- Closes the rear end of a welded machine base and brings in mains and air. Heights are from the floor, sideways sizes from the middle, seen from outside.
- Side walls: inner faces 690 mm apart, edges from 10 to 210 mm high.
- Behind it: a floor plate from 22 to 34 mm, and a deck ledge from 186 to 206 mm.
- Two snap-in filter vents, 148 mm square outside, for a 125 mm square opening in a 5 mm panel. Levelling screws stand 60 mm inside at ±295 mm and are set by hand through these openings.
- An M20 × 1.5 cable gland and an M20 × 1.5 air union, whose 20 mm body reaches inside.
- Two anchor tabs under the lower edge at ±207 mm, each pulling up to 1 kN.
- Dusty depot, indoors. 120 a year.

The vents' catches are made for a 5 mm panel, so the wall is 5 mm S235, laser cut to 690 × 200 mm.

The vent openings are centred at ±213 mm and 108 mm high. They run from 45.5 to 170.5 mm, which clears the floor plate by 11.5 mm and the ledge by 15.5 mm. Their outer edges lie 19.5 mm from the levelling screws' axes, within a hand's reach. The strip left under each opening is 35.5 mm high, and the floor plate behind it backs it against the anchor's pull.

Gland and air union sit between the vents at +60 and −20 mm, 165 mm up, so the union's body passes 11 mm under the ledge. Both holes are tapped M20 × 1.5. Five millimetres gives just over three threads, enough for fittings that carry only a cable or a hose, and no nut has to be held inside.

The model, in FreeCAD:

```python
"""Rear wall, drawn lying flat: x runs sideways from the middle as seen from outside, y is the height from the floor, and the outer face is at z = 5."""

import FreeCAD as App
import Part
from FreeCAD import Vector

BASE_W = 700
DECK = 210
SKIRT_Z = 10
WALL_T = 5
INNER_W = BASE_W - 2 * WALL_T
VENT_CUT = 125
VENT_X = 213
VENT_Z = 108
GLAND_AT, AIR_AT = (60, 165), (-20, 165)


def plate_with(size, thickness, holes, at=(0, 0)):
    """A flat piece; holes: (points, diameter) or (points, (width, height, corner radius))."""
    plate = Part.makeBox(size[0], size[1], thickness, Vector(at[0] - size[0] / 2, at[1] - size[1] / 2, 0))
    cutters = []
    for points, hole in holes:
        for x, y in points:
            if isinstance(hole, tuple):
                width, height, radius = hole
                box = Part.makeBox(width, height, thickness + 2, Vector(x - width / 2, y - height / 2, -1))
                corners = [e for e in box.Edges if abs(e.Vertexes[0].Z - e.Vertexes[1].Z) > 1]
                cutters.append(box.makeFillet(radius, corners))
            else:
                cutters.append(Part.makeCylinder(hole / 2, thickness + 2, Vector(x, y, -1)))
    return plate.cut(cutters)


WALL_H = DECK - SKIRT_Z
WALL_MID = (DECK + SKIRT_Z) / 2
VENTS = [(side * VENT_X, VENT_Z) for side in (-1, 1)]


def end_wall(*more):
    return plate_with((INNER_W, WALL_H), WALL_T, [(VENTS, (VENT_CUT, VENT_CUT, 3)), *more], (0, WALL_MID))


result = end_wall(([GLAND_AT, AIR_AT], 20))
Part.show(result)
```
